The lower half of a floor robot's gearbox carries the gears and gives the steering turret below it a pivot. Take the turret's axis as x = y = 0 and the mounting deck as height 0 (mm). A 4 mm drive shaft runs on that axis through a 6.7 hole in the 1.3 deck; the turret's sleeve, 6.8 bore, ends at -5.5, and a gear turns just below, at -5.9. A 2 mm shaft at (-5.5, 9.5) and a fixed 2 mm pin at (-14.1, 3.5) both end at height 2.2. All gears start at 4.4 and are at most 7.5 in radius. A type 130 motor (20.1 x 15.1 x 25, bosses 6.15 and 10) lies along y at x -21.6, height 9.1, front face at y -4.5; the worm on its shaft is 6 across and reaches y 7.7. The cover joins at 9.1, with ears at (12.6, 0), (-29.8, 5) and (-7.2, -19), each with a 3.6 locating ring that reaches 0.5 below the joint; deck posts with 2.1 pilots stand at (-6.6, -28.5) and (-17, 23.2). Jammed gears push the shafts apart with up to 24 N. Yearly need: 200,000.

Two steel shafts and a turret turn in or on this piece, so I mould it in acetal, which runs against steel without bushes.

The joint lies at the motor's axis. Each half then holds half of the motor's bosses, and everything loads from above. The chamber leaves about 1 mm round the gears. Bearing posts rise to 4.2, which leaves 0.2 mm under the gears.

The pivot is a hollow spigot of 6.6 mm that passes through the deck and ends at -5.5, 0.4 mm above the gear below. Its bore of 4.2 mm guides the drive shaft closely over the lowest 3 mm and widens with draft above, where the core pin needs release.

The 2 mm shaft's bore of 2.2 mm goes right through, so an anvil can back the shaft when a gear is pressed on its far end. The fixed pin's hole is blind and stops the pin at 2.2. Two feet, 1.3 mm thick, screw to the deck.

CAD program (CadQuery, mm):

```python
"""Gearbox base. The turret's axis stands at x = 0, y = 57, and the mounting deck's top lies at z = 26.3."""

from math import atan2, cos, degrees, radians, sin, sqrt, tan
import cadquery as cq

WALL = 1.3
THIN = 1.2
DRAFT, PLAY = 0.6, 0.2  # draft of inner and outer faces; play of moulded bearings
SCREW_L = 8
PILOT_D, CLEAR_D, BOSS_D, EAR_D = 2.1, 2.9, 5.2, 7  # pilot, clearance hole, boss and ear of a 2.6 x 8 thread-forming screw
TURRET_AT = (0, 57)
Z_WELL = 25
SPIGOT_D = 6.6
WHEEL_D = 24
SHAFT_D = 3
PIN_D = 2
SHOULDER_D = 4
Z_AXLE = WHEEL_D / 2
MITRE_BACK = 8.4
Z_SPIGOT = Z_AXLE + MITRE_BACK + 2 * PLAY
MODULE = 0.5
WORM_D = 5
WORM_TEETH = 20
WORM_PINION = 14
MID_TEETH, MID_PINION, OUT_TEETH, TAKEOFF_TEETH = 28, 16, 28, 22
Z_GEARBOX = Z_WELL + WALL
Z_WORM = 35.4
Z_GEARS = 30.7
WORM_BEARING = 215  # direction from the middle shaft to the worm wheel
TAKEOFF_X = MODULE * TAKEOFF_TEETH / 2
MID_AT = (-TAKEOFF_X, TURRET_AT[1] + sqrt((MODULE * (MID_PINION + OUT_TEETH) / 2) ** 2 - TAKEOFF_X**2))
WORM_WHEEL_AT = tuple(c + MODULE * (WORM_PINION + MID_TEETH) / 2 * f(radians(WORM_BEARING)) for c, f in zip(MID_AT, (cos, sin)))
WORM_X = WORM_WHEEL_AT[0] - (MODULE * WORM_TEETH + WORM_D) / 2
MOTOR_Y = 52.5
CHAMBER = (WORM_X - 4, 8.5, 48.5, 75)  # x0, x1, y0, y1 inside
GEARBOX_SCREWS, GEARBOX_FEET = [(12.6, 57), (-29.8, 62), (-7.2, 38)], [(-6.6, 28.5), (-17, 80.2)]
Z_PIN = 28.5
MOTOR_D = 20.1
MOTOR_FLAT = 15.1
MOTOR_L = 25
NOSE = (6.15, 1.7)
TAIL = (10, 2.3)
MOTOR_BAY = (WORM_X - (MOTOR_D + PLAY) / 2, WORM_X + (MOTOR_D + PLAY) / 2, MOTOR_Y - MOTOR_L - PLAY, MOTOR_Y)


def lean(height, taper=DRAFT):
    return abs(height) * tan(radians(taper))


def prism(span, z0, z1, r=0, grow=0):
    """A drafted block over the span (x0, x1, y0, y1), from z0 to z1, up or down, narrowing by the draft."""
    x0, x1, y0, y1 = span
    outline = cq.Sketch().rect(x1 - x0 + 2 * grow, y1 - y0 + 2 * grow)
    if r:
        outline = outline.vertices().fillet(r + grow)
    block = cq.Workplane("XY").placeSketch(outline).extrude(abs(z1 - z0), taper=DRAFT)
    if z1 < z0:
        block = block.mirror("XY")
    return block.translate(((x0 + x1) / 2, (y0 + y1) / 2, z0))


def posts(points, d, z0, z1, taper=0):
    """Round posts or holes from z0 to z1, of diameter d at z1 and wider by the taper at z0."""
    height = abs(z1 - z0)
    if taper:
        radii = (d / 2 + lean(height, taper), d / 2)[:: 1 if z1 > z0 else -1]
        post = cq.Solid.makeCone(*radii, height)
    else:
        post = cq.Solid.makeCylinder(d / 2, height)
    return cq.Workplane("XY", origin=(0, 0, min(z0, z1))).pushPoints(points).eachpoint(lambda loc: post.moved(loc), True)


def lying(y, d, length):
    """A cylinder along the motor's axis, centred on y."""
    return cq.Workplane("XZ", origin=(WORM_X, y, Z_WORM)).circle(d / 2).extrude(length / 2, both=True)


def ear(at, aim, z0, z1, d, reach, taper=0):
    """A screw ear with a neck that points at aim."""
    angle = degrees(atan2(aim[1] - at[1], aim[0] - at[0]))
    return (
        cq.Workplane("XY")
        .center(reach / 2, 0)
        .slot2D(reach + d, d)
        .extrude(z1 - z0, taper=taper)
        .rotate((0, 0, 0), (0, 0, 1), angle)
        .translate((*at, z0))
    )


GEARBOX_EAR_AIMS = [(0, GEARBOX_SCREWS[0][1]), (0, GEARBOX_SCREWS[1][1]), (WORM_X, GEARBOX_SCREWS[2][1])]
GEARBOX_FOOT_AIMS = [(WORM_X, GEARBOX_FEET[0][1] + 4), (GEARBOX_FEET[1][0], 0)]

floor, seat, outside = Z_GEARBOX + THIN, Z_GEARS - PLAY, THIN + lean(Z_WORM - Z_GEARBOX)

base = prism(CHAMBER, Z_GEARBOX, Z_WORM, 3, outside).union(prism(MOTOR_BAY, Z_GEARBOX, Z_WORM, grow=outside))
for at, aim in zip(GEARBOX_SCREWS, GEARBOX_EAR_AIMS):
    base = base.union(ear(at, aim, Z_GEARBOX, Z_WORM, BOSS_D + 2 * (outside - THIN), 3, DRAFT))
for at, aim in zip(GEARBOX_FEET, GEARBOX_FOOT_AIMS):
    base = base.union(ear(at, aim, Z_GEARBOX, Z_GEARBOX + WALL, EAR_D - 1, 5))

# Gear chamber, seats of the motor's bosses, and motor bay
room = prism(CHAMBER, Z_WORM, floor, 3).cut(prism(MOTOR_BAY, floor, Z_WORM, grow=THIN))
base = (
    base.cut(room)
    .cut(lying(MOTOR_Y + THIN / 2, NOSE[0] + 0.1, THIN + 1))
    .cut(lying(MOTOR_Y - MOTOR_L - THIN / 2, TAIL[0] + 0.1, THIN + 1.5))
    .cut(prism(MOTOR_BAY, Z_WORM, Z_WORM - MOTOR_FLAT / 2))
)

# Bearings, and the spigot on which the turret turns
spigot = (
    cq.Workplane("XZ", origin=(*TURRET_AT, 0))
    .polyline(
        [
            (0, Z_SPIGOT),
            (SPIGOT_D / 2 - 0.4, Z_SPIGOT),
            (SPIGOT_D / 2 - lean(Z_GEARBOX - Z_SPIGOT), Z_SPIGOT + 0.4),
            (SPIGOT_D / 2, Z_GEARBOX),
            (0, Z_GEARBOX),
        ]
    )
    .close()
    .revolve(360, (0, 0, 0), (0, 1, 0))
)
base = (
    base.union(posts([MID_AT, WORM_WHEEL_AT], PIN_D + 2.6, floor, seat))
    .union(posts([TURRET_AT], SPIGOT_D, floor, seat, 1))
    .union(spigot)
    .cut(posts([TURRET_AT], SHOULDER_D + PLAY, Z_SPIGOT, Z_SPIGOT + SHAFT_D))
    .cut(posts([TURRET_AT], SHOULDER_D + PLAY, seat, Z_SPIGOT + SHAFT_D, DRAFT))
)

# The middle shaft's bore goes through, so that an anvil backs the shaft while its take-off gear is pressed on
base = (
    base.cut(posts([MID_AT], PIN_D + PLAY, seat, Z_GEARBOX))
    .cut(posts([MID_AT], PIN_D + PLAY, seat, seat - 0.3, 45))
    .cut(posts([WORM_WHEEL_AT], PIN_D, seat, Z_PIN))
    .cut(posts([WORM_WHEEL_AT], PIN_D, seat, seat - 0.3, 45))
)

# Screw holes, with recesses for the cover's locating rings
# The drafted pilot holes have their nominal size half a screw deep
pilot_end_d = PILOT_D + lean(SCREW_L) - 2 * lean(floor - Z_WORM)
base = (
    base.cut(posts(GEARBOX_SCREWS, pilot_end_d, Z_WORM, floor, DRAFT))
    .cut(posts(GEARBOX_SCREWS, CLEAR_D + 0.8, Z_WORM, Z_WORM - 0.6))
    .cut(posts(GEARBOX_FEET, CLEAR_D, Z_GEARBOX + WALL, Z_GEARBOX))
)

result = base
```
